Heights are from the ground, other sizes from the swivel axis, in mm.

- Joins a mower's front caster wheel to its swivelling stem.
- Stem: steel, 8 diameter, foot at height 82; its 12 mm collar rests on the fork at 98, and it is knurled below that.
- Chassis bush begins at height 101.
- Wheel: 80 diameter, 27.4 wide at the hub, centre 25 behind the swivel axis at height 40.
- Axle: steel, 6 diameter, 36.2 between its head and its clip.
- Turns endlessly; the blade guard comes within 84 of the swivel axis.
- When the mower is lifted, fork and wheel hang from the stem.
- 300 N upward on the wheel off a kerb.
- Wet grass, soil, stones; 30,000 a year.

The kerb load acts 25 mm behind the stem, so the fork must pass 7.5 N·m into an 8 mm steel pin. Over the 16 mm of stem in its boss the peak pressure is 6 x 7,500 / (16² x 8) = 22 MPa. PA6-GF30 carries that and stays tough when a stone strikes.

The boss runs from height 79 to 98, through a 3 mm crown, with about 3 mm of wall round the stem. Its hole is reamed to 7.94 mm for the press fit. The boss's lower end clears the wheel by 2.9 mm, and the crown clears it by 6 mm.

The legs taper from 4.9 mm at the crown to 3.7 mm at the axle, which gives the mould its draft inside and out. They leave about 0.5 mm on each side of the hub. Side pins in the mould form the axle's holes.

CAD program (CadQuery, mm):

```python
"""Caster fork."""

from math import radians, tan
import cadquery as cq

DRAFT = 1.0
WALL = 3.0  # the crown's thickness
RIB = 1.8
TRAIL = 25
CASTER_R = 40
FORK_GAP, FORK_LEG, FORK_TOP, FORK_BOSS, STEM_HOLE = 28, 4, 89, (79, 98), 7.94
AXLE_D = 6


def facing_down(z, y=0):
    """A workplane at height z that extrudes toward -z."""
    return cq.Workplane(cq.Plane(origin=(0, y, z), xDir=(1, 0, 0), normal=(0, 0, -1)))


def oblong(width, depth, radius):
    return cq.Sketch().rect(width, depth).vertices().fillet(radius)


def fork_moulding():
    """About the stem's axis, with the wheel trailing toward +y; the stem's hole is still to come."""
    half, under = FORK_GAP / 2, FORK_TOP - WALL

    side = (
        cq.Workplane("YZ")
        .polyline([(-13, FORK_TOP), (-12.5, FORK_TOP - 14), (TRAIL + 8, CASTER_R - 26), (TRAIL + 11, FORK_TOP)])
        .close()
        .extrude(30, both=True)
        .edges("<Z")
        .fillet(8)
    )
    fork = (
        facing_down(FORK_TOP, (TRAIL + 11 - 13) / 2)
        .placeSketch(oblong(2 * (half + FORK_LEG + 0.55), TRAIL + 11 + 13, 4))
        .extrude(FORK_TOP - 12, taper=0.7)
        .intersect(side)
    )

    # the wheel's space, widest at the open end of the legs
    height = under - 10
    spread = height * tan(radians(0.7))
    space = (
        cq.Workplane("XY", origin=(0, (TRAIL + 30 - 10) / 2, 10))
        .placeSketch(oblong(2 * (half - 0.35 + spread), TRAIL + 30 + 10 + 2 * spread, 2 + spread))
        .extrude(height, taper=0.7)
    )
    fork = fork.cut(space)

    upper_boss = cq.Workplane("XY", origin=(0, 0, FORK_TOP)).circle(14.4 / 2).extrude(FORK_BOSS[1] - FORK_TOP, taper=DRAFT)
    lower_boss = facing_down(under).circle(14.4 / 2).extrude(under - FORK_BOSS[0], taper=DRAFT)
    rib = facing_down(under).rect(2 * (half + 1), RIB).extrude(under - FORK_BOSS[0] - 1, taper=0.6)
    fork = fork.union(upper_boss).union(lower_boss).union(rib)

    axle = cq.Workplane("YZ").center(TRAIL, CASTER_R).circle((AXLE_D + 0.1) / 2).extrude(30, both=True)
    return fork.cut(axle)


stem = cq.Workplane("XY", origin=(0, 0, FORK_BOSS[0])).circle(STEM_HOLE / 2).extrude(FORK_BOSS[1] - FORK_BOSS[0])

result = fork_moulding().cut(stem)
```
